Hangs a drone's landing leg below its hub. Datum: hub centre, at the underside of its bottom plate; y out toward the leg, z up, mm.

- Above the 1.5 plate is a block with four M2.5 threads at x ±11.25, y 84 and 110. The plate alone is too weak for the leg's moment.
- Two parallel cheeks, 19 apart inside, hold the leg. Each has two 2.7 holes at y 50 and 71, z −7.
- Two stops project 3 below the plate, within x ±7.5, from y 107.5 to 113. A folding arm sweeps past beyond y 113.
- Load at y 138, z −255: 44 N up and 20 N outward together.
- Wet grass and sand; the leg must unbolt for replacement.
- Yearly need: 600.

The leg's moment has to reach the block, so two rails run from between the cheeks out under all four of its screws. They are milled in 6061 and anodised.

Each rail is 4 mm wide and 10 mm high. The worst section is at the outer cheek screw: (44 × 67 + 20 × 248) / 2 = 3.95 N m a rail, on about 48 mm³ beside the hole, or 82 MPa. That leaves a good margin in this alloy. The rails taper toward the hub, where the moment fades.

Ears carry the 2.7 mm screw holes. The screw heads seat 4 mm below the plate, and the outer end is only that high. It is forked round the two stops and ends at y 113, clear of the arm. A 3 mm bridge ties the rails together, and the cheeks screw into threads in their flanks.

CAD program (FreeCAD, mm):

```python
"""Leg mount."""

import math
import FreeCAD as App
import Part
from FreeCAD import Vector

LEAD_IN = 0.5
CLEAR = {2: 2.2, 2.5: 2.7, 3: 3.2}
SCREW = 2.5
PIVOT_R = 116.5
KNUCKLE_R = 3.5
STOP_X = -KNUCKLE_R
CORNER_R = 3.2  # inside corners that a 6 mm cutter leaves
BLOCK_L, BLOCK_W = 32, 28
BLOCK_BACK = STOP_X - BLOCK_L
BLOCK_SCREW_INSET, BLOCK_SCREW_SPAN = 3, 22.5
BLOCK_SCREWS = [(x, side * BLOCK_SCREW_SPAN / 2) for x in (STOP_X - BLOCK_SCREW_INSET, BLOCK_BACK + BLOCK_SCREW_INSET) for side in (-1, 1)]
HEEL_SPAN = 15
LOBE_CORNER_R = 2
CHEEK_GAP = 19
CHEEK_SCREWS = [(50, -7), (71, -7)]
MOUNT_IN, MOUNT_H, MOUNT_RAIL = 46.5, 10, 4
MOUNT_TIP_H, MOUNT_TIP_TO = 5.5, 70
MOUNT_FOOT_H, MOUNT_RAMP_FROM, MOUNT_RAMP_TO = 4, 87, 106
MOUNT_BRIDGE_Y, MOUNT_BRIDGE_W, MOUNT_EAR, MOUNT_SINK_D = 78.5, 3, 3, 5
MOUNT_SCREWS = [(y, PIVOT_R + x) for x, y in BLOCK_SCREWS]


def corners_at(solid, *points):
    return [min(solid.Edges, key=lambda e: math.hypot(e.CenterOfMass.x - x, e.CenterOfMass.y - y)) for x, y in points]


def both_sides(solid):
    return solid.fuse(solid.mirror(Vector(0, 0, 0), Vector(1, 0, 0))).removeSplitter()


def prism(points, direction):
    return Part.Face(Part.makePolygon(points + points[:1])).extrude(direction)


def mount_outline():
    """Two rails for the cheeks and a bridge, with an ear at each of the hinge block's four screws."""
    outer, inner, x = CHEEK_GAP / 2, CHEEK_GAP / 2 - MOUNT_RAIL, BLOCK_SCREW_SPAN / 2
    rear, front = sorted({y for _, y in MOUNT_SCREWS})
    edge, beside_heel, bend = x + MOUNT_EAR, HEEL_SPAN / 2 + LEAD_IN, MOUNT_RAMP_TO - MOUNT_RAIL
    bridge = [(inner, MOUNT_BRIDGE_Y + side * MOUNT_BRIDGE_W / 2) for side in (-1, 1)]
    roots = [(outer, rear - MOUNT_RAIL), (outer, rear + MOUNT_RAIL), (outer, bend), (beside_heel, front - MOUNT_EAR)]
    tips = [(edge, rear - MOUNT_RAIL / 2), (edge, rear + MOUNT_RAIL / 2), (edge, front - MOUNT_EAR), (edge, front + MOUNT_EAR), (beside_heel, front + MOUNT_EAR)]
    points = [(0, bridge[0][1]), bridge[0], (inner, MOUNT_IN), (outer, MOUNT_IN), roots[0], *tips[:2], *roots[1:3], *tips[2:], roots[3], (inner, bend),
              bridge[1], (0, bridge[1][1])]
    half = prism([Vector(px, py, 0) for px, py in points], Vector(0, 0, -MOUNT_H))
    half = half.makeFillet(CORNER_R, corners_at(half, *bridge, *roots))
    half = half.makeFillet(LOBE_CORNER_R, corners_at(half, *tips))
    return both_sides(half)


def across(*points):
    """A cutter through the full width, from its (y, z) profile."""
    return prism([Vector(-BLOCK_W, y, z) for y, z in points], Vector(2 * BLOCK_W, 0, 0))


mount = mount_outline()

cuts = [
    across((MOUNT_IN, 0), (MOUNT_IN, MOUNT_TIP_H - MOUNT_H), (MOUNT_TIP_TO, 0)),
    across((MOUNT_RAMP_FROM, -MOUNT_H), (PIVOT_R, -MOUNT_H), (PIVOT_R, -MOUNT_FOOT_H), (MOUNT_RAMP_TO, -MOUNT_FOOT_H)),
]
for y, z in CHEEK_SCREWS:
    cuts.append(Part.makeCylinder(SCREW / 2, 2 * BLOCK_W, Vector(-BLOCK_W, y, z), Vector(1, 0, 0)))
for cutter in cuts:
    mount = mount.cut(cutter)
mount = mount.removeSplitter()

cuts = []
for x in (-CHEEK_GAP, CHEEK_GAP):
    cuts.append(Part.makeBox(CHEEK_GAP, PIVOT_R - MOUNT_IN, MOUNT_H, Vector(x - CHEEK_GAP / 2, MOUNT_IN, -MOUNT_FOOT_H - MOUNT_H)))
for x, y in MOUNT_SCREWS:
    cuts.append(Part.makeCylinder(MOUNT_SINK_D / 2, MOUNT_H, Vector(x, y, -MOUNT_FOOT_H - MOUNT_H)))
for cutter in cuts:
    mount = mount.cut(cutter)
mount = mount.removeSplitter()

for x, y in MOUNT_SCREWS:
    mount = mount.cut(Part.makeCylinder(CLEAR[SCREW] / 2, 3 * MOUNT_H, Vector(x, y, -2 * MOUNT_H)))

result = mount.removeSplitter()
Part.show(result)
```
